This part holds a steel sampling probe on a moving block, and joins it to its pump tube. The probe senses liquid by its capacitance, so it mustn't touch other metal. 400 a year.

Datum: the block's underside z = 0, its front face y = 0, its middle x = 0; the front is negative y.

- Block: 9.5 wide, with an M4 hole from below at y = 4.5. A housing wall stands behind at y = 9.
- Probe: axis at y = -5.5. Its head is 5.2 across and 2 thick, with its top at z = -4.5; under it is a sleeve, 3.5 across and 14 long.
- Tube: a 1/4-28 flat-bottom fitting from above presses on the head.
- Sensing contact: an M3 ball plunger, 7 long, reaches the sleeve from the front at z = -16.

The probe pushes up with 44 N when it pierces a cap. Water, ethanol and methanol may drip on it.

Insulation rules out metal. Acetal insulates, stands these solvents and takes clean threads, so I mill the holder from it.

It is 11.5 wide, which leaves 2.6 mm beside the 1/4-28 thread. The port's floor lies 8.5 below the top. The probe's head fills the last 2 mm, and the fitting clamps it there. A 3.6 mm bore below guides the sleeve, so the probe stands straight.

One M4 screw from below holds it, with its head in a recess. A 2 mm step at the top hooks in front of the block and keeps the holder from turning. The 44 N presses the holder up against the block, but ahead of its edge: 44 x 5.5 / 4.5 = 54 N on the screw, which is little for an M4.

The M3 thread for the contact runs from the front into the sleeve's bore. The rear stops 0.5 short of the housing wall.

The model, in CadQuery:

```python
"""Probe holder. Here the underside of the block, or mount, lies at z = 215 and its front face at y = -9."""

import cadquery as cq

PITCH = {3: 0.5, 4: 0.7, 5: 0.8, 6: 1, 6.35: 0.907, 12: 1.5}
CORE = {3: 2.5, 4: 3.3, 5: 4.2, 6: 5, 6.35: 5.5, 12: 10.5}
CLEARANCE = {3: 3.4, 4: 4.5, 5: 5.5}
RIB_BOTTOM = 215
MOUNT_FRONT = -9
HOLDER_W = 11.5
HOLDER_FRONT = -20.5
HOLDER_TOP = 217
HOLDER_H = 28
PORT_D, PORT_DEPTH, CONTACT_AT = 6.35, 8.5, 199  # 1/4-28 flat-bottom port
PROBE_Y = -14.5
HEAD_T = 2
SLEEVE_D = 3.5
SCREW_GRIP = 21.5

bottom, port = HOLDER_TOP - HOLDER_H, (0, PROBE_Y, HOLDER_TOP)

# Body, stepped down at the rear to fit under the mount
holder = (
    cq.Workplane("YZ")
    .polyline([
        (HOLDER_FRONT, bottom),
        (-0.5, bottom),
        (-0.5, RIB_BOTTOM),
        (MOUNT_FRONT, RIB_BOTTOM),
        (MOUNT_FRONT, HOLDER_TOP),
        (HOLDER_FRONT, HOLDER_TOP),
    ])
    .close()
    .extrude(HOLDER_W / 2, both=True)
)

# Holder screw, with a slot for its head that is open to the rear
holder = (
    holder.faces("<Z")
    .workplane(origin=(0, MOUNT_FRONT / 2, bottom))
    .hole(CLEARANCE[4])
)
slot = (
    cq.Workplane("XY", origin=(0, 0, bottom))
    .slot2D(-MOUNT_FRONT + 8, 8, 90)
    .extrude(RIB_BOTTOM - SCREW_GRIP - bottom)
)
holder = holder.cut(slot)

# Port and probe sleeve
holder = (
    holder.faces(">Z")
    .workplane(origin=port)
    .cboreHole(CORE[PORT_D], PORT_D, PORT_DEPTH - HEAD_T, PORT_DEPTH)
    .faces(">Z")
    .workplane(origin=port)
    .hole(SLEEVE_D + 0.1)
)

# Threaded hole for the contact
holder = (
    holder.faces("<Y")
    .workplane(origin=(0, HOLDER_FRONT, CONTACT_AT))
    .cboreHole(CORE[3], 3, 8, 8 + 2 * PITCH[3])
)

result = holder
```
